When a site cart is steered through a doorway, its corners touch first, with up to 47 J if laden. This part cushions one corner. It covers a smooth aluminium plate, 125 mm tall, whose two faces stand at right angles, 32 mm from the corner's upright axis, with a 20 mm chamfer between them. On the chamfer, 13 mm above the foot, sits a bolt on a 16 mm washer; it stands 6 mm proud and must stay within reach of a hexagon key, yet not strike the wall. Rivet heads begin 66 mm from the corner along each face. The part may stand out up to 20 mm from the faces. It sees sun, rain and frost, and 400 are needed a year.

Sun and frost call for EPDM, which weathers well. The shape is a thick angle, pressed in a mould and bonded to the plate, so no screw head lies where the knocks come.

The sides are 6 mm thick, which keeps the cart narrow. The inside follows the 20 mm chamfer while the outside runs on to a 20 mm radius, so the rubber is about 14 mm thick at the corner, where it is hit.

That depth also hides the bolt: its head ends about 8 mm below the surface, in an 18 mm hole that clears the washer and admits the key.

The legs are 56 mm long and stop 10 mm short of the rivets. Their ends are bevelled by 4 mm, so that a door frame slides over them rather than peeling them off. Its height is the plate's, 125 mm.

The model, in CadQuery:

```python
"""Bumper. Covers the corner plate; the corner points along +y."""

import cadquery as cq

SHEET = 3
SOCKET_SIZE = 58
CORNER_INSET = SHEET + SOCKET_SIZE / 2
CORNER_HEIGHT = 125
CORNER_CHAMFER = 20
BUMPER_THICK, BUMPER_LEG, BUMPER_R, BUMPER_BEVEL, BUMPER_HOLE = 6, 56, 20, 4, 18
LOCK_HEIGHT = 13

face, out, end = CORNER_INSET, CORNER_INSET + BUMPER_THICK, CORNER_INSET - BUMPER_LEG
inside = [(face - CORNER_CHAMFER, face), (face, face - CORNER_CHAMFER)]
section = [(face, end), (out, end + BUMPER_BEVEL), (out, out), (end + BUMPER_BEVEL, out), (end, face), *inside]

bumper = (
    cq.Workplane("XY")
    .polyline(section)
    .close()
    .extrude(CORNER_HEIGHT)
    .edges("|Z")
    .edges(">>(1,1,0)[-2]")
    .fillet(2 * SHEET)
    .edges("|Z")
    .edges(">>(1,1,0)")
    .fillet(BUMPER_R)
    .rotate((0, 0, 0), (0, 0, 1), 45)
)
lock_hole = (
    cq.Workplane("XZ", origin=(0, 0, LOCK_HEIGHT))
    .circle(BUMPER_HOLE / 2)
    .extrude(SOCKET_SIZE, both=True)
)

result = bumper.cut(lock_hole)
```
